Wanted: the second pin of a small universal joint, which ties its centre block to the upper fork. All positions are from the middle of the joint, the same on both sides.

- The block is 14.8 mm wide along this pin, with a 5.97 mm hole. The pin must turn with the block.
- In the block's middle it passes through a 6.2 mm hole in a 10 mm cross pin, without touching.
- It swings ±52° in two dry flanged bushes with a 6.03 mm bore, from 7.5 to 14.5 mm.
- It must not wander out, even if its grip in the block loosens. Standard shaft circlips may be used, clear of the bushes.
- Peak thrust is 5.1 kN, square to the pin.
- It is fitted once, on a bench press. 300 a year.

The pin is ground to 6.00 mm, about 0.03 mm over the block's hole. Pressed in, it turns with the block and rocks only in the bushes, which are made for it.

In the thrust's direction only about 3.4 mm of block bear on it at either side of the cross pin, and the bush's middle lies about 5.3 mm outside the middle of that. At peak this bends it with 2,550 × 5.3 = 13.5 N m, or 640 MPa; at half that thrust it is 320 MPa. So it needs a strong core as well as a hard skin: 16MnCr5, turned from both ends, case hardened and ground centreless.

A circlip groove of 5.7 mm, 0.8 mm wide, starts 14.9 mm from the middle on each side, 0.4 mm clear of the bush. The thrust doesn't bend the pin out there. Only the length between the grooves is hardened, so the thin rims outside them stay tough. With 0.8 mm beyond each groove the pin is 33 mm long.

The model, in FreeCAD:

```python
"""Thin pin."""

import FreeCAD as App
import Part
from FreeCAD import Vector

FORK_SLOT = 17
THIN_PIN = 6
THIN_BUSH = (8, 7)
THIN_FLANGE = (12, 1)
THIN_PIN_L, PIN_CLIP_GROOVE, PIN_CLIP_PLAY = 33, (5.7, 0.8), 0.4  # a circlip outside each ear, clear of its bush; grooves to DIN 471


def groove(shape, root, z, width, outside):
    """Cuts a ring groove from z up."""
    base = Vector(0, 0, z)
    ring = Part.makeCylinder(outside / 2, width, base).cut(Part.makeCylinder(root / 2, width, base))
    return shape.cut(ring)


PIN_CLIP_Z = FORK_SLOT / 2 + THIN_BUSH[1] - THIN_FLANGE[1] + PIN_CLIP_PLAY
THIN_PIN_GROOVES = [(PIN_CLIP_GROOVE[0], z, PIN_CLIP_GROOVE[1]) for z in (PIN_CLIP_Z, -PIN_CLIP_Z - PIN_CLIP_GROOVE[1])]

pin = Part.makeCylinder(THIN_PIN / 2, THIN_PIN_L, Vector(0, 0, -THIN_PIN_L / 2))
pin = pin.makeChamfer(0.3, [e for e in pin.Edges if isinstance(e.Curve, Part.Circle)])
for clip in THIN_PIN_GROOVES:
    pin = groove(pin, *clip, THIN_PIN + 1)

result = pin
Part.show(result)
```
